The left flank of a training chair's base needs a smooth, washable cover; 200 a year, with no money for a large steel mould.

Coordinates in mm: x from the chair's middle, y rearward, z from the floor.
- The open side faces inward, with its rim at x = 222.
- Covers a frame from y = 40 to 1650 and up to z = 452. Frame hooks reach x = 314.
- Also screens the moving leg unit's flank, forward to y = -50.
- Goes over a transport wheel, 75 mm across, with its axle at y = 1590, z = 41; the wheel's screw reaches x = 302.
- Hangs on five hooks by blocks bonded to the inside of its outer wall.
- Two M5 screws from behind, at x = 278, z = 90 and 210.
- Padded ledges under its top carry anyone who leans or sits there.
- Stays clear of uneven floors by 40 mm.

This is a shallow tray about 1.75 m long and 425 mm high. At 200 a year, vacuum forming suits it: one simple mould, and ABS sheet that takes knocks and cleaning. The 4 mm sheet thins to about 3 mm as it is drawn. The ledges take a person's weight, so the wall needn't.

The main depth is 100 mm, so the inside of the outer wall lies at x = 319, 5 mm clear of the hooks. The walls lean 3° so that the cover leaves the mould. A wide chamfer, 27 mm deep and ending 40 mm inward of the rim, and 14 mm rounded edges spare the sheet from thinning at sharp corners.

The top follows the frame: it slopes up from the front, runs nearly level over the highest part, and drops at the rear. A raised field stands 30 mm out near the rear wheel.

The form runs on below the floor line and is trimmed at z = 46. Two 5.5 mm holes are drilled in the rear wall.

The part in CadQuery (millimetres):

```python
"""Left side cover, drawn lying on its rim: x runs rearward, y up from the floor, and z outward from the rim (the brief's y, z, and x less 222)."""

import math
import cadquery as cq

WALL = 3  # formed covers
DRAFT = 3
CLEAR = {3: 3.4, 4: 4.5, 5: 5.5, 6: 6.6, 8: 9, 10: 11, 12: 13}  # clearance holes
COVER_SCREW_X, COVER_SCREW_Z = 278, (90, 210)  # two screws in the rear wall keep the cover down; places in the brief's x and z
SIDE_X, SIDE_DEPTH, SIDE_FLOOR = 222, 100, 46
SIDE = [(62, -110, 60), (1690, -110, 60), (1690, 335, 90), (1425, 335, 60), (1330, 464, 70), (645, 474, 150), (-91, 210, 73)]
SIDE_CHAMFER = (27, 40)  # across, inward
BULGE, BULGE_H = [(1310, 58, 45), (1600, 58, 45), (1600, 275, 45), (1310, 275, 45)], 30  # over the transport wheel


def outline(corners, inset=0, z=0):
    """The wire at height z round an anticlockwise polygon with rounded corners."""
    points, arcs = [cq.Vector(a, b) for a, b, _ in corners], []
    for k, p in enumerate(points):
        a, b = (p - points[k - 1]).normalized(), (points[(k + 1) % len(points)] - p).normalized()
        out_a, out_b = cq.Vector(a.y, -a.x), cq.Vector(b.y, -b.x)
        r = math.copysign(corners[k][2], a.cross(b).z)  # a negative radius is a hollow
        centre = p - (out_a + out_b) * (r / (1 + out_a.dot(out_b)))
        arcs.append([centre + way * (r - inset) for way in (out_a, (out_a + out_b).normalized(), out_b)])
    wire = cq.Workplane("XY", origin=(0, 0, z)).moveTo(arcs[-1][2].x, arcs[-1][2].y)
    for start, middle, end in arcs:
        wire = wire.lineTo(start.x, start.y).threePointArc((middle.x, middle.y), (end.x, end.y))
    return wire.close().val()


def pad(corners, top, edge, skin=0, foot=0, draft=DRAFT):
    """A drafted block from z = foot to top with a rounded upper edge, less a skin all over."""
    slope = math.tan(math.radians(draft))
    block = cq.Solid.makeLoft([outline(corners, skin + z * slope, z) for z in (foot, top - skin)], True)
    return cq.Workplane(obj=block).faces(">Z").edges().fillet(edge - skin)


def side_form(skin=0, foot=0):
    """The side cover as a solid, outward along z from its rim, less a skin."""
    across, inward = SIDE_CHAMFER
    slope, crease = math.tan(math.radians(DRAFT)), SIDE_DEPTH - across
    lean = math.atan2(inward - crease * slope, across)
    sink = skin * math.tan((lean - math.radians(DRAFT)) / 2) + skin * slope
    sections = [(foot, skin + foot * slope), (crease - sink, skin + (crease - sink) * slope), (SIDE_DEPTH - skin, inward + skin * math.tan((math.pi / 2 - lean) / 2))]
    form = cq.Workplane(obj=cq.Solid.makeLoft([outline(SIDE, inset, z) for z, inset in sections], True))
    form = (
        form.edges()
        .filter(lambda e: e.startPoint().z > crease / 2 and abs(e.endPoint().z - e.startPoint().z) < 0.01)
        .fillet(14 - skin)
    )
    return form.union(pad(BULGE, across + BULGE_H, 18, skin, draft=10).translate((0, 0, SIDE_DEPTH - across)))


cover = side_form().cut(side_form(WALL, -1))
cover = cover.cut(cq.Workplane("XZ", origin=(800, SIDE_FLOOR, 0)).rect(2000, 400).extrude(200))

# the left cover's rear wall: x up from the floor, y outward from the rim along the draft
lean_back = math.radians(DRAFT)
rear_wall = cq.Plane(origin=(SIDE[1][0], 0, 0), xDir=(0, 1, 0), normal=(math.cos(lean_back), 0, math.sin(lean_back)))
screws = (
    cq.Workplane(rear_wall)
    .workplane(offset=1)
    .pushPoints([(z, COVER_SCREW_X - SIDE_X) for z in COVER_SCREW_Z])
    .circle(CLEAR[5] / 2)
    .extrude(-(WALL + 2))
)

result = cover.cut(screws)
```
